- Foot of a palletizing robot; the whole arm turns on it. Datum: waist axis and floor face, x to the rear, z up.
- Waist reducer: its output, 180 mm across, sits at z 135, with twelve M12 threads and an 8 mm dowel on a 146 mm circle. Its grease must be drainable.
- Cable tube under it: flange 86 mm, four M4 on 73 mm. Fourteen lines pass up and need slack inside the base.
- The turret's skirt, 278 mm across, turns at z 143.
- Connector plate, upright at x 280: 242 × 105 mm, lower edge at z 26, eight M5.
- Stop block, 68 mm wide, x 176 to 268, sole at z 128, two M16 at x 249, y ±17. Once in a crash it takes 120 kN sideways at z 174.
- Zeroing pin, 8 mm: at waist 0 it passes through the turret into the base at x 166, y 0.
- Cable clip inside the base: M6 at x 128, y -24, z 88. Earth: M5 inside at x 228, y 88, z 100; M8 on top at x 253, y 117 for the cell's wire.
- Tilt 2,450 N m, 4,900 in an emergency stop.
- Stands on a 600 mm square steel plate tapped M16. 300 a year.

The base must be hollow for the cables, yet take 120 kN sideways at the stop. Ductile iron, sand-cast with one core, gives both at 300 a year without a costly die.

A cone, 388 mm across at the foot and 304 at the deck, leads the tilt into a foot of 512 × 486 × 19 mm. Four pads stand 3 mm proud underneath, so the rest of the foot's underside stays as cast. With anchor rows 344 mm apart, 4,900 N m pulls each of two M16 with 7 kN.

The deck is 20 mm thick above the reducer's screw heads, which are reached from below. A 2 mm sump under the reducer leads to a drain on the side.

The stop sits in a slot 12 mm deep, whose walls take the sideways force; the screws only keep it from tipping. A rib leaves 26 mm of iron under it for the M16 threads. Behind the connector plate a port of 200 × 74 mm gives access to the cables.

The part in CadQuery (millimetres):

```python
"""Base."""

import math
import cadquery as cq

DRAFT, STOCK, LEAD = 1.5, 3, 0.8  # foundry draft, machining stock, lead-in chamfer
EDGE_BREAK = 0.8  # where a milled face runs out on a cast wall, whose place scatters
SLIP = 0.02
PILOT_PLAY = 0.05
ZERO_PIN = 8  # each axis has a pair of reamed holes, through which a pin passes at a known angle to restore its encoder's zero
THIN_GASKET = 1
PITCH = {4: 0.7, 5: 0.8, 6: 1, 8: 1.25, 16: 2}
CORE = {4: 3.3, 5: 4.2, 6: 5, 8: 6.8, 16: 14}
CLEAR = {12: 13.5, 16: 18}


def grid(us, vs):
    return [(u, v) for u in us for v in vs]


def both(v):
    return (-v, v)


def drafted(r, height, draft=DRAFT):
    """What is left of a boss's radius at a height over the parting."""
    return r - abs(height) * math.tan(math.radians(draft))


def turned(profile, angle=360):
    """A solid of revolution about Z from (diameter, z) corners."""
    return cq.Workplane("XZ").polyline([(d / 2, z) for d, z in profile]).close().revolve(angle, (0, 0, 0), (0, 1, 0))


def drill(d, depth, thread=0, tap=0):
    """The room of a blind hole, down from Z = 0. With a thread, d is the tap drill."""
    side = [(thread, 0), (thread, -tap), (d, -tap)] if thread else [(d, 0)]
    return turned([(0, 0), *side, (d, -depth), (0, -depth - 0.3 * d)])


def tapped(size, length, through=False):
    return drill(CORE[size], length + (4 if through else 3) * PITCH[size], size, length + 2 * PITCH[size] * through)


def bore(d, depth):
    """A bore finished to H7, with a lead-in. Its floor lies at Z = 0."""
    return turned([(0, 0), (d, 0), (d, depth - LEAD), (d + 2 * LEAD, depth), (0, depth)])


def rim(r, angle=360):
    """The broken outer edge of a round machined face at Z = 0."""
    inner, outer = 2 * (r - 2 * EDGE_BREAK), 2 * (r + EDGE_BREAK)
    return turned([(inner, EDGE_BREAK), (outer, EDGE_BREAK), (outer, -2 * EDGE_BREAK)], angle)


def outline(*corners):
    """A polygon of (x, y) or (x, y, radius) corners."""
    sketch = cq.Sketch().polygon([c[:2] for c in corners + corners[:1]])
    for x, y, r in (c for c in corners if len(c) == 3 and c[2]):
        sketch = sketch.reset().vertices(cq.selectors.NearestToPointSelector((x, y, 0))).fillet(r)
    return sketch.reset()


def oblong(x0, y0, x1, y1, r=0):
    return outline((x0, y0, r), (x1, y0, r), (x1, y1, r), (x0, y1, r))


def prism(shape, low, high, plane="XY"):
    return cq.Workplane(plane).workplane(offset=low).placeSketch(shape).extrude(high - low)


def cone(shape, height, edge=0, draft=DRAFT):
    """The shape drawn up from Z = 0 with draft, its top rim rounded."""
    body = cq.Workplane("XY").placeSketch(shape).extrude(height, taper=draft)
    return body.faces(">Z").edges().fillet(edge) if edge else body


def spread(tool, points, level=0, plane="XY"):
    """Copies of a tool at points of a plane, which is shifted along its normal to level."""
    return cq.Workplane(plane).workplane(offset=level).pushPoints(points).eachpoint(tool, True)


OUTPUT_D, OUTPUT_PCD, OUTPUT_PIN = 180, 146, ((73, 0), 8)  # the waist reducer's output, its screws and the place and diameter of the dowel that clocks it
PIN_GRIP = 10

FOOT, FOOT_TOP, FOOT_CORNER, FOOT_RELIEF = (-232, 280, 243), 22, 60, 3  # front, rear, half width
BASE_TOP, CONE_R, CONE_WALL, DECK_UNDER = 140, (194, 152), 11, 113
BOX_X, BOX_Y, BOX_TOP, NECK_Y = 197, 128, 132, 92
PORT = (100, 42, 116)  # half width, sill and lintel of the opening behind the connector plate
FOOT_PADS, FOOT_PAD_R, FOOT_PAD_DRAFT = grid((-174, 222), both(185)), 54, 10
ANCHORS = grid((-204, 252), both(172))
SPARE_ANCHORS = grid((-163, 220), both(212))
WAIST_STOP = (176, 268, 34, 71)  # front, rear, half width, height
STOP_PAD_DRAFT, STOP_PAD_ROOT = 8, BOX_TOP - 2
STOP_PAD, STOP_SLOT_Z, STOP_RIB = (146, 277, 48), 128, (112, 102, 40)  # the stop is let into a slot, over a rib under the roof (front, underside, half width)
ROOF_UNDER = 112
WAIST_STOP_POINTS = grid((249,), both(17))
WAIST_ZERO = (166, 0)
CLIP_BOSS, EARTH_BOSS = (128, (-24, 88)), (228, (88, 100))  # face and place of two screws that are driven through the port
PLATE_POINTS = grid(both(112), (36, 120)) + grid(both(40), (33, 124))
OUTPUT_Z, DRAIN_Z, DRAIN_FACE = BASE_TOP - 5, 122, 163
TUBE_FLANGE_D = 86
TUBE_FLANGE = 5
TUBE_PCD = 73
SUMP_D, SUMP, SUMP_R = 96, 2, 45  # the room under the reducer's output, through which grease reaches the drain
TUBE_Z = OUTPUT_Z - SUMP - TUBE_FLANGE
TUBE_SEAT = TUBE_Z - THIN_GASKET


def base_pattern():
    front, rear, half = FOOT
    slope = (CONE_R[0] - CONE_R[1]) / (BASE_TOP - FOOT_TOP)

    def on_cone(p):
        return abs(math.hypot(p.x, p.y) - CONE_R[1] - slope * (BASE_TOP - p.z)) < 0.01

    base = turned([(0, FOOT_RELIEF), (2 * (CONE_R[0] + slope * (FOOT_TOP - FOOT_RELIEF)), FOOT_RELIEF), (2 * CONE_R[1], BASE_TOP), (2 * CONE_R[1] - 3, BASE_TOP + STOCK), (0, BASE_TOP + STOCK)])
    tail = outline((60, -NECK_Y), (BOX_X, -NECK_Y, 12), (BOX_X, -BOX_Y, 10), (rear + 8, -BOX_Y, 7), (rear + 8, BOX_Y, 7), (BOX_X, BOX_Y, 10), (BOX_X, NECK_Y, 12), (60, NECK_Y))
    base = base.union(cone(tail, BOX_TOP - FOOT_RELIEF, 3).translate((0, 0, FOOT_RELIEF)))
    # where the box runs into the cone
    base = (
        base.edges()
        .filter(lambda e: FOOT_RELIEF + 1 < e.Center().z < BOX_TOP + 0.1 and on_cone(e.startPoint()) and on_cone(e.endPoint()))
        .fillet(8)
    )
    base = base.union(cone(oblong(front, -half, rear, half, FOOT_CORNER), FOOT_TOP - FOOT_RELIEF, 3).translate((0, 0, FOOT_RELIEF)))
    # where cone and neck stand on the foot
    base = base.edges(cq.selectors.BoxSelector((-200, -150, FOOT_TOP - 0.1), (BOX_X, 150, FOOT_TOP + 0.1))).fillet(4)

    pad_front, pad_rear, pad_half = STOP_PAD
    stop_pad = cone(oblong(pad_front, -pad_half, pad_rear, pad_half, 6), BASE_TOP + STOCK - STOP_PAD_ROOT, draft=STOP_PAD_DRAFT)
    base = base.union(stop_pad.translate((0, 0, STOP_PAD_ROOT)))
    # seats for further stops, no higher than the deck, on which the casting lies for milling
    base = base.union(spread(cone(oblong(-23, -15, 23, 15, 8), BASE_TOP - BOX_TOP + 1, 2, 12), grid((240,), both(94)), BOX_TOP - 1))
    base = base.union(cone(oblong(-13, -DRAIN_FACE, 13, -130, 4), 33, 3).translate((0, 0, DRAIN_Z - 20)))
    foot_pad = turned([(0, FOOT_RELIEF), (2 * FOOT_PAD_R, FOOT_RELIEF), (2 * drafted(FOOT_PAD_R, FOOT_RELIEF + STOCK, FOOT_PAD_DRAFT), -STOCK), (0, -STOCK)])
    return base.union(spread(foot_pad, FOOT_PADS))


def base_core():
    """The room under the deck and in the box, and the box's rear face"""
    half, sill, lintel = PORT
    low, high = CONE_R[0] - CONE_WALL, CONE_R[1] - CONE_WALL + 8
    core = turned([(0, -30), (2 * low, -30), (2 * low + 4, FOOT_RELIEF), (2 * low, FOOT_TOP), (2 * high, DECK_UNDER + 3), (2 * high - 20, BASE_TOP - 14), (216, BASE_TOP - 14), (188, DECK_UNDER), (58, DECK_UNDER), (56, BASE_TOP + 30), (0, BASE_TOP + 30)])
    room = outline((100, 12 - NECK_Y), (BOX_X + 12, 12 - NECK_Y, 20), (BOX_X + 12, 12 - BOX_Y, 8), (FOOT[1] - 17, 12 - BOX_Y, 8), (FOOT[1] - 17, BOX_Y - 12, 8), (BOX_X + 12, BOX_Y - 12, 8), (BOX_X + 12, NECK_Y - 12, 20), (100, NECK_Y - 12))
    core = core.union(cone(room, ROOF_UNDER - FOOT_RELIEF, 4).translate((0, 0, FOOT_RELIEF)))
    core = core.cut(prism(oblong(-10, DECK_UNDER, 10, BASE_TOP, 4), 60, 170, "XZ"))  # rib round the drain
    core = core.union(prism(oblong(-half, sill, half, lintel, 8), FOOT[1] - 26, FOOT[1] + 1, "YZ"))
    stop_rib = cone(oblong(STOP_RIB[0], -STOP_RIB[2], FOOT[1] - 16, STOP_RIB[2], 12), BASE_TOP - 13 - STOP_RIB[1])
    core = core.cut(stop_rib.mirror("XY").translate((0, 0, BASE_TOP - 13)))
    for face, (y, z) in (CLIP_BOSS, EARTH_BOSS):
        core = core.cut(prism(oblong(y - 12, z - 10, y + 12 + 20 * (y > 0), BASE_TOP, 6), face - 24, face, "YZ"))
    rear = cone(oblong(FOOT[1] - 10, -BOX_Y - 10, FOOT[1] + 40, BOX_Y + 10), BOX_TOP + 10).translate((0, 0, FOOT_RELIEF))
    return core.union(rear.intersect(prism(oblong(FOOT[1], -half * 2, FOOT[1] + 50, half * 2), FOOT_RELIEF, BASE_TOP + 20)))


base = base_pattern().cut(base_core())

# machined faces
base = (
    base.cut(cq.Workplane("XY").pushPoints(FOOT_PADS).circle(116 / 2).extrude(-STOCK - 1))
    .cut(cq.Workplane("XY", origin=(0, 0, BASE_TOP)).circle(CONE_R[1] + 4).extrude(STOCK + 1))
    .cut(prism(oblong(STOP_PAD[0] - 12, -STOP_PAD[2] - 6, STOP_PAD[1] + 12, STOP_PAD[2] + 6, 11), BASE_TOP, BASE_TOP + STOCK + 1))
    .cut(prism(oblong(WAIST_ZERO[0] - 9, -WAIST_STOP[2] - PILOT_PLAY, WAIST_STOP[1] + 1, WAIST_STOP[2] + PILOT_PLAY, 7), STOP_SLOT_Z, BASE_TOP))
    .cut(bore(OUTPUT_D, BASE_TOP - OUTPUT_Z).translate((0, 0, OUTPUT_Z)))
    .cut(cq.Workplane("XY", origin=(0, 0, OUTPUT_Z - SUMP)).circle(SUMP_D / 2).extrude(SUMP))
    .cut(bore(TUBE_FLANGE_D, TUBE_FLANGE + THIN_GASKET).translate((0, 0, TUBE_SEAT)))
    .cut(spread(rim(drafted(FOOT_PAD_R, FOOT_RELIEF, FOOT_PAD_DRAFT)).mirror("XY"), FOOT_PADS))
    .cut(rim(CONE_R[1], 341 - 19).rotate((0, 0, 0), (0, 0, 1), 19).translate((0, 0, BASE_TOP)))
)

# anchors, dowels and the reducer's screws
foot_top = cq.Workplane("XY", origin=(0, 0, FOOT_TOP))
deck_under = cq.Workplane(cq.Plane((0, 0, DECK_UNDER), (1, 0, 0), (0, 0, -1)))
base = base.copyWorkplane(foot_top).pushPoints(ANCHORS + SPARE_ANCHORS).cboreHole(CLEAR[16], 32, 2)
base = base.copyWorkplane(foot_top).pushPoints(grid((-110, 160), both(218))[::3]).hole(12)
base = base.copyWorkplane(deck_under).polarArray(OUTPUT_PCD / 2, 15, 360, 12).cboreHole(CLEAR[12], 22, 2)

tube_points = grid(both(TUBE_PCD / 2 * math.sqrt(0.5)), both(TUBE_PCD / 2 * math.sqrt(0.5)))
base = (
    base.cut(spread(tapped(4, 8), tube_points, TUBE_SEAT))
    .cut(spread(drill(OUTPUT_PIN[1] - SLIP, PIN_GRIP + 2), [OUTPUT_PIN[0]], OUTPUT_Z))
    .cut(spread(tapped(16, STOP_SLOT_Z - STOP_RIB[1], True), WAIST_STOP_POINTS, STOP_SLOT_Z))
    .cut(spread(drill(ZERO_PIN, 14), [WAIST_ZERO], STOP_SLOT_Z))  # with the turret's, at waist 0
    .cut(spread(tapped(6, 12), [CLIP_BOSS[1]], CLIP_BOSS[0], "YZ"))
    .cut(spread(tapped(8, 8), [(253, 117)], BOX_TOP))  # cell earth
    .cut(spread(drill(10.5, DRAIN_FACE - SUMP_R, 12, 16), [(0, DRAIN_Z)], DRAIN_FACE, "XZ"))
    .cut(spread(drill(5, OUTPUT_Z - DRAIN_Z), [(0, -SUMP_R)], OUTPUT_Z))
    .cut(spread(tapped(5, 10), [EARTH_BOSS[1]], EARTH_BOSS[0], "YZ"))
    .cut(spread(tapped(5, 21, True), PLATE_POINTS, FOOT[1], "YZ"))
)

result = base
```
